We need the foot of a floor-standing robot arm, 400 a year. Datum: swing axis at floor level, x forward, z up; millimetres.

- Floor: M20 studs at (±330, ±290) and (±278, ±342).
- Swing reducer: fixed side sits at z 175 on a 130 pilot, with twelve M16 on a 224 circle. Its 400 flange turns from z 260 up.
- Turret: turns above z 286, radius 328; its stop lug sweeps to radius 356.
- Cables: a 40 bundle comes from the rear and rises on the axis through a pressed-in tube, 65 outside.
- Connector plate: 186 × 300, upright at x -500 on a gasket squeezed to 1.6, eight M6.
- Stop dog: 25 thick, x -357 to -332, on a 25 pin along x at z 232. Tipped either way, its head rests at z 259, 55 to 78 off centre.
- Earth: a 6 mm² lead comes in at the connector plate and needs its own M6 screw.
- Swing zero: a 6 gauge pin comes down through the turret at radius 216, 68° from x toward y.

Loads: 9.3 kN m overturning, 9.4 kN m swing torque, 200 kN sideways from the lug in a crash. The robot is lifted by this part. Old reducer grease must get out.

The shape is a drum for the reducer, a cable duct behind it and a fork for the dog, all in one piece. Ductile iron, sand cast with cores, gives that at 400 a year and takes the crash without cracking.

The drum tapers upward from 510 mm across, with walls of 19 to 20 mm. 9.3 kN m put only about 3 MPa into them. The deck is 32 mm thick, two diameters of thread for the M16 screws. The drum's mouth is 412 mm wide, 6 mm clear of the turning flange.

The foot is 736 × 760 × 32 mm. Tipping over its front edge, 9.3 kN m pull each of the four rear studs with about 3.5 kN, the robot's own weight not counted. Only four corner pads touch the floor, so underneath only they are milled.

The dog runs in a 26.5 mm slot between duct and cheek, and two milled anvils at z 259 bridge them. A gallery under the deck drains the grease. Four M20 threads in the corners take eye bolts.

The model, in build123d:

```python
"""Base."""

import math
from collections import namedtuple
from functools import cache
from types import SimpleNamespace as Sizes
from build123d import *

STOCK = 3  # machining stock on castings
LEAD = 0.5  # lead-in chamfer
PITCH = {3: 0.5, 4: 0.7, 5: 0.8, 6: 1, 8: 1.25, 10: 1.5, 12: 1.75, 16: 2, 20: 2.5}
CLEAR = {3: 3.4, 4: 4.5, 5: 5.5, 6: 6.6, 8: 9, 10: 11, 12: 13.5, 16: 17.5, 20: 22}
RV1 = Sizes(length=140, stack=122, body=350, flange=400, flange_z=(85, 110), screw=12, pcd=376, screws=[45, 60, 75, 165, *range(195, 360, 15)], out=296, race=14,
            pilot=130, hole=100, crank=40, gears=(1.5, 78, 65), planets=(124, 140), pins=60, bolt=16, bolt_r=112, bolts=(-21, -7, 7, 21), through=True)
RV2 = Sizes(length=130, stack=114, body=360, flange=420, flange_z=(80, 104), screw=12, pcd=392, screws=range(9, 360, 18), out=304, race=14,
            pilot=90, hole=60, crank=48, gears=(2, 18, 60), planets=(6, 22), pins=60, bolt=16, bolt_r=118, bolts=(-22.5, -7.5, 7.5, 22.5), through=False)
RV3 = Sizes(length=120, stack=104, body=292, flange=356, flange_z=(51, 80), screw=12, pcd=330, screws=[11.25 + 22.5 * k for k in range(16)], out=246, race=12,
            pilot=90, hole=50, crank=40, gears=(1.5, 18, 60), planets=(6, 22), pins=60, bolt=12, bolt_r=95, bolts=(-27, -13.5, 0, 13.5, 27), through=False)
RV4 = Sizes(length=76, stack=64, body=160, flange=192, flange_z=(30, 50), screw=8, pcd=176, screws=range(15, 360, 30), out=132, race=7,
            pilot=78, hole=42, crank=22, gears=(1, 36, 48), planets=(66, 76), pins=60, bolt=10, bolt_r=51, bolts=(-20, 0, 20), through=True)  # roll and bend
RV6 = Sizes(length=60, stack=50, body=136, flange=162, flange_z=(14, 42), screw=6, pcd=149, screws=range(15, 360, 30), out=116, race=5,
            pilot=60, hole=32, crank=18, gears=(1, 23, 46), planets=(52, 60), pins=40, bolt=8, bolt_r=49, bolts=(-18, 0, 18), through=False)
for unit in (RV1, RV2, RV3, RV4, RV6):
    unit.sun, unit.planet = (unit.gears[0] * teeth for teeth in unit.gears[1:])
    unit.crank_r, unit.ratio = (unit.sun + unit.planet) / 2, round(1 + unit.pins * unit.planet / unit.sun)
    unit.sweep = unit.sun + 2 * unit.planet + 2 * unit.gears[0]  # the circle that the planets' tips sweep
DRAIN_PORT = (18, 1.5)
FOOT_X, FOOT_Y, FOOT_T, DRUM_R, DRUM_TOP = 368, 380, 32, 255, 279
FOOT_PAD, SOLE_Z = 132, 1  # the sole stands clear between its four pads
BOX_BACK, BOX_Y, BOX_H, DUCT_FRONT, DUCT_H = -500, 102, 145, -372, 345
DECK_Z, TUBE_D = 175, 65  # reducer's deck and the cable tube through it
GASKET_T = 2
SQUEEZED = 0.8
EARTH_AT = (DUCT_FRONT - 18, -45, 175)
DRAIN_ANGLE, DRAIN_Z, SUMP_R = 120, 150, 42.5  # a gallery under the deck lets the old grease out below the swing reducer
DOG_X = -357
DOG_Z = 232
DOG_T = 25
DOG_PIN_D = 25
DOG_PLAY = 0.75
DOG_FLANK = 27
CHEEK_X, CHEEK_TOP, ANVIL_Y, ANVIL_T = (-327, -305), 270, (55, 96), 30  # the cheek that carries the pin's other end; the anvils bridge from it to the duct
SWING_ZERO = (216, 68)  # radius and angle of the zero holes of axis 1
WAY = {"+X": (1, 0, 0), "-X": (-1, 0, 0), "+Y": (0, 1, 0), "-Y": (0, -1, 0), "+Z": (0, 0, 1), "-Z": (0, 0, -1)}
SIDE = Plane((0, 0, 0), (1, 0, 0), (0, -1, 0))  # sketches in x and z
CUT = Mode.SUBTRACT


def facing(up, at=(0, 0, 0)):
    """A plane through a point, with its z along one of the six ways."""
    return Plane(tuple(at), (0, 1, 0) if "X" in up else (1, 0, 0), WAY[up])


def on(up, at=(0, 0, 0), spin=0):
    """The place of a round piece whose z points that way."""
    return facing(up, at).location * Rot(0, 0, spin)


def polar(r, angle):
    return r * math.cos(math.radians(angle)), r * math.sin(math.radians(angle))


def circle_of(place, pcd, angles, z=0):
    """The points of a bolt circle."""
    return [(place * Pos(*polar(pcd / 2, a), z)).position for a in angles]


def oblong(x0, x1, y0, y1, r=0):
    return [(x0, y0, r), (x1, y0, r), (x1, y1, r), (x0, y1, r)]


def outline(points):
    """A sketch through corners (x, y) or (x, y, radius)."""
    if sum(a[0] * b[1] - a[1] * b[0] for a, b in zip(points, [*points[1:], points[0]])) < 0:
        points = points[::-1]
    corners = []
    for k, p in enumerate(points):
        here, r = Vector(*p[:2]), p[2] if len(p) > 2 else 0
        if not r:
            corners.append([here])
            continue
        u, v = ((Vector(*points[j % len(points)][:2]) - here).normalized() for j in (k - 1, k + 1))
        half = math.acos(u.dot(v)) / 2
        corners.append([here + u * (r / math.tan(half)), here + (u + v).normalized() * (r / math.sin(half) - r), here + v * (r / math.tan(half))])
    edges = []
    for a, b in zip(corners, corners[1:] + corners[:1]):
        edges += [Edge.make_three_point_arc(*a)] if len(a) == 3 else []
        edges += [Edge.make_line(a[-1], b[0])] if (a[-1] - b[0]).length > 1e-6 else []
    return Face(Wire(edges))


def prism(points, z0, z1, plane=Plane.XY, draft=0, mode=Mode.ADD):
    """Extrudes an outline from z0 to z1 of a plane; with draft it narrows toward z1."""
    face = plane.offset(z0) * outline(points)
    return extrude(face if z1 > z0 else -face, abs(z1 - z0), taper=draft, mode=mode)


def slab(points, y0, y1, draft=0, edge=0, mode=Mode.ADD):
    """Extrudes an outline in x and z from y0 to y1, and rounds the edges of both faces."""
    solid = prism(points, -y0, -y1, SIDE, draft, Mode.PRIVATE).solid()
    if edge:
        solid = solid.fillet(edge, [e for f in solid.faces().filter_by(Axis.Y) for e in f.edges()])
    return add(solid, mode=mode)


def spun(profile, plane=Plane.XY, mode=Mode.ADD):
    """Revolves a profile of (radius, z) about a plane's z."""
    return revolve(plane * (Plane.XZ * outline(profile)), Axis(plane.origin, plane.z_dir), mode=mode)


def rod(d, z0, z1, x=0, y=0):
    return Solid.make_cylinder(d / 2, z1 - z0, Plane((x, y, z0)))


Flat = namedtuple("Flat", "name up at size stock", defaults=[STOCK])  # a face, size about at
Seat = namedtuple("Seat", "name up at d height rough fit boss", defaults=[0, False, 0])  # at: its floor; rough: the hole before; boss: a spigot that stays
Holes = namedtuple("Holes", "name up at d depth kind above", defaults=["drill", 0])  # kind: drill, tap, ream, spot or sink; above: metal over the mouth
Slot = namedtuple("Slot", "name up at to width depth")  # a keyway with round ends


def thread(size):
    """Diameter and pitch of a thread that is given by its diameter, or by both."""
    return size if isinstance(size, tuple) else (size, PITCH[size])


def drilled(holes):
    """Diameter and full depth of the drill that comes first."""
    if holes.kind == "tap":
        d, pitch = thread(holes.d)
        return round(d - pitch + 0.01, 1), holes.depth + 2.5 * pitch
    return (holes.d - (0.2 if holes.d <= 13 else 0.5), holes.depth + 2) if holes.kind == "ream" else (holes.d, holes.depth)


def cutters(f):
    """What a feature takes away."""
    def round_(points, at):
        return facing(f.up, at) * Solid.revolve(Plane.XZ * outline(points), 360, Axis.Z)

    if isinstance(f, Flat):
        return [facing(f.up, f.at) * Solid.make_box(*f.size, f.stock + 1, Plane((-f.size[0] / 2, -f.size[1] / 2, 0)))]
    if isinstance(f, Seat):
        r, h, b = f.d / 2, f.height, f.boss / 2
        wall = [(r, h - LEAD), (r + LEAD, h), (r + LEAD, h + 0.2)] if f.fit and not b else [(r, h + 0.2)]
        middle = [(b - LEAD - 0.2, h + 0.2), (b, h - LEAD)] if b else [(0, h + 0.2)]
        return [round_([(b, 0), (r, 0), *wall, *middle], f.at)]
    if isinstance(f, Slot):
        a, b = Vector(f.at), Vector(f.to)
        half = ((b - a).length + f.width) / 2
        face = Plane((a + b) / 2, b - a, WAY[f.up]) * outline(oblong(-half, half, -f.width / 2, f.width / 2, f.width / 2))
        return [Solid.extrude(face.moved(Pos(Vector(WAY[f.up]))), Vector(WAY[f.up]) * -(f.depth + 1))]
    d, depth = drilled(f)
    r, top = (thread(f.d)[0] if f.kind == "tap" else f.d) / 2, f.above + 0.2
    neck = [(r, -f.depth), (d / 2, -f.depth)] if depth > f.depth else []
    tip = 0 if f.kind == "spot" else d / 2 * math.tan(math.radians(31 if f.kind == "sink" else 20))
    return [round_([(0, top), (r, top), *neck, (d / 2, -depth), (0, -depth - tip)], at) for at in f.at]


def machine(features):
    for feature in features:
        add(cutters(feature), mode=CUT, clean=False)


def carrier_bolts(rv, place=Pos(), z=0):
    """Three groups, one on each post between the crankshafts."""
    return circle_of(place, 2 * rv.bolt_r, [post + a for post in (60, 180, 300) for a in rv.bolts], z)


def zero_hole(up, at, depth=7):
    """Each joint has one on either link, parallel to its axis. At zero the two are in line, and one gauge pin 6 x 100 enters both while the encoder is set."""
    return Holes("zero hole", up, [at], 6, depth, "ream", 1)


def eye_threads(up, points, d, depth):
    """For DIN 580 eye bolts, which come out again once the load is set down."""
    return Holes("eye bolts", up, points, d, depth, "tap")


RV1_AT = Pos(0, 0, DECK_Z)
ANCHORS = [(sx * (FOOT_X - a), sy * (FOOT_Y - b), FOOT_T - 1) for sx in (-1, 1) for sy in (-1, 1) for a, b in ((38, 90), (90, 38))]
FOOT_PADS = [(sx * (FOOT_X - FOOT_PAD / 2 - 1), sy * (FOOT_Y - FOOT_PAD / 2 - 1)) for sx in (-1, 1) for sy in (-1, 1)]
PLATE_SCREWS = [(BOX_BACK, y, z) for y in (-80, 80) for z in (36, 128, 220, 312)]
DOG_PIVOT, DOG_MIDDLE, ANVIL_Z, DOG_BOSS_R = (DUCT_FRONT - 18, 0, DOG_Z), DOG_X + DOG_T / 2, DOG_Z + DOG_FLANK, 25
DRAIN_AT = Rot(0, 0, DRAIN_ANGLE) * on("+X", (DRUM_R - 5, 0, DRAIN_Z))
BASE_EYES = [(sx * (FOOT_X - 36), sy * (FOOT_Y - 36), FOOT_T - 1) for sx in (-1, 1) for sy in (-1, 1)]
BASE_ROOM = [(0, SOLE_Z), (DRUM_R - 17, SOLE_Z), (DRUM_R - 24, DECK_Z - 32, 20), (0, DECK_Z - 32)]
BASE_WELL = [(0, DECK_Z + STOCK), (150, DECK_Z + STOCK), (160, DECK_Z - 10, 8), (DRUM_R - 25, DECK_Z - 10, 12), (DRUM_R - 27, 205, 60), (206, DRUM_TOP - 8),
             (206, DRUM_TOP), (0, DRUM_TOP)]
BASE_CUTS = [
    *[Flat("foot pad", "-Z", (x, y, 0), (FOOT_PAD + 4,) * 2) for x, y in FOOT_PADS],
    Seat("reducer deck", "+Z", (0, 0, DECK_Z), 312, STOCK, 50),
    Seat("reducer pilot", "+Z", (0, 0, DECK_Z - 5), RV1.pilot, 5, 50, True),
    Seat("cable tube seat", "+Z", (0, 0, DECK_Z - 43), TUBE_D, 38, 50, True),
    Holes("carrier bolts", "+Z", carrier_bolts(RV1, RV1_AT), RV1.bolt, 37, "tap"),
    Holes("anchor spot faces", "+Z", ANCHORS + BASE_EYES, 42, 0, "spot", 1),
    Holes("anchor holes", "+Z", ANCHORS, CLEAR[20], FOOT_T - 0.5),
    Holes("connector plate screws", "-X", [(x + SQUEEZED * GASKET_T, y, z) for x, y, z in PLATE_SCREWS], 6, 13, "tap"),
    Holes("earth screw", "-X", [EARTH_AT], 6, 8.5, "tap"),
    *[Flat("anvil", "+Z", (DOG_MIDDLE, s * sum(ANVIL_Y) / 2, ANVIL_Z), (DOG_T + 2 * DOG_PLAY, 66)) for s in (-1, 1)],
    Flat("dog slot", "+Z", (DOG_MIDDLE, 0, DOG_Z - DOG_BOSS_R - 1), (DOG_T + 2 * DOG_PLAY, 96), 2 * DOG_BOSS_R + 2),
    Holes("dog pivot", "-X", [DOG_PIVOT], DOG_PIN_D, CHEEK_X[1] - DOG_PIVOT[0], "ream"),
    Holes("sump", "+Z", [(*polar(SUMP_R, DRAIN_ANGLE), DECK_Z - 5)], 12, DECK_Z - 5 - DRAIN_Z),
    eye_threads("+Z", BASE_EYES, 20, FOOT_T + 4),
    zero_hole("+Z", (*polar(*SWING_ZERO), DRUM_TOP)),
]
BASE_HOLES = [(DRAIN_AT, Holes("drain gallery", "+Z", [(0, 0, 0)], DRAIN_PORT[0] - DRAIN_PORT[1], DRUM_R - 5 - SUMP_R - 2, "sink", 1)),
              (DRAIN_AT, Holes("drain thread", "+Z", [(0, 0, 0)], DRAIN_PORT, 13, "tap", 1))]


@cache
def base_tunnel():
    """The cable way from the connector window to the room under the deck."""
    with BuildPart() as p:
        slab([(BOX_BACK + 20, 14, 8), (-200, 14), (-200, BOX_H - 14), (DUCT_FRONT - 18, BOX_H - 14, 20), (DUCT_FRONT - 18, DUCT_H - 14, 10),
              (BOX_BACK + 20, DUCT_H - 14, 8)], -84, 84)
        prism(oblong(-68, 68, 40, 310, 15), BOX_BACK - STOCK, BOX_BACK + 25, Plane.YZ)
    return p.part


@cache
def base_casting():
    corner = [(FOOT_X - 30, FOOT_Y - 200, 80), (FOOT_X, FOOT_Y - 135, 40), (FOOT_X, FOOT_Y, 30), (FOOT_X - 135, FOOT_Y, 40), (FOOT_X - 200, FOOT_Y - 30, 80)]
    foot = [(sx * x, sy * y, r) for sx, sy in ((1, 1), (-1, 1), (-1, -1), (1, -1)) for x, y, r in corner[::sx * sy]]
    tunnel = base_tunnel()
    with BuildPart() as p:
        prism(foot, SOLE_Z, FOOT_T, draft=3)
        fillet(p.faces().sort_by(Axis.Z)[-1].edges(), 5)
        for x, y in FOOT_PADS:
            prism(oblong(x - FOOT_PAD / 2, x + FOOT_PAD / 2, y - FOOT_PAD / 2, y + FOOT_PAD / 2, 30), SOLE_Z, -STOCK, draft=5)
        spun([(0, 20), (DRUM_R + 16, 20), (DRUM_R + 16, FOOT_T - 1), (DRUM_R, FOOT_T + 1, 14), (DRUM_R - 8, 208, 80), (225, DRUM_TOP, 4), (0, DRUM_TOP)])
        for front, top, half in ((-200, BOX_H, BOX_Y + 1), (DUCT_FRONT, DUCT_H, BOX_Y)):
            box = prism(oblong(BOX_BACK - 30, front, -half, half, 16), SOLE_Z, top, draft=1.1, mode=Mode.PRIVATE).solid()
            add(box.fillet(8, box.faces().sort_by(Axis.Z)[-1].edges()))
        # The stop dog's fork: cheek, anvils and pin bosses
        prism(oblong(*CHEEK_X, -ANVIL_Y[1] + 8, ANVIL_Y[1] - 8, 6), BOX_H - 5, ANVIL_Z - ANVIL_T + 4)
        prism(oblong(-ANVIL_Y[1] - 2, ANVIL_Y[1] + 2, ANVIL_Z - ANVIL_T - 6, CHEEK_TOP, 10), *CHEEK_X, Plane.YZ)
        for s in (-1, 1):
            prism(oblong(s * ANVIL_Y[0], s * ANVIL_Y[1], ANVIL_Z - ANVIL_T, ANVIL_Z + STOCK, 2.5), DUCT_FRONT - 12, CHEEK_X[0] + 4, Plane.YZ)
        add([facing("+X", (0, 0, DOG_Z)) * rod(2 * DOG_BOSS_R, *ends) for ends in ((DUCT_FRONT - 12, DOG_X + 1.5), (DOG_X + DOG_T - 1.5, CHEEK_X[0] + 4))])
        split(bisect_by=Plane.YZ.offset(BOX_BACK + SQUEEZED * GASKET_T))
        spun(BASE_ROOM, mode=CUT)
        spun(BASE_WELL, mode=CUT)
        prism(oblong(10, DRUM_R - 14, -16, 16), DECK_Z - 28, DRAIN_Z - 16, Plane.XY.rotated((0, 0, DRAIN_ANGLE)), draft=10)  # rib for the drain
        add([tunnel, rod(54, 0, DRUM_TOP)], mode=CUT)
    return p.part


blank = base_casting()
features = BASE_CUTS
placed = BASE_HOLES

with BuildPart() as p:
    add(blank)
    machine(features)
    for place, holes in placed:
        add([place * hole for hole in cutters(holes)], mode=CUT, clean=False)

result = p.part
```
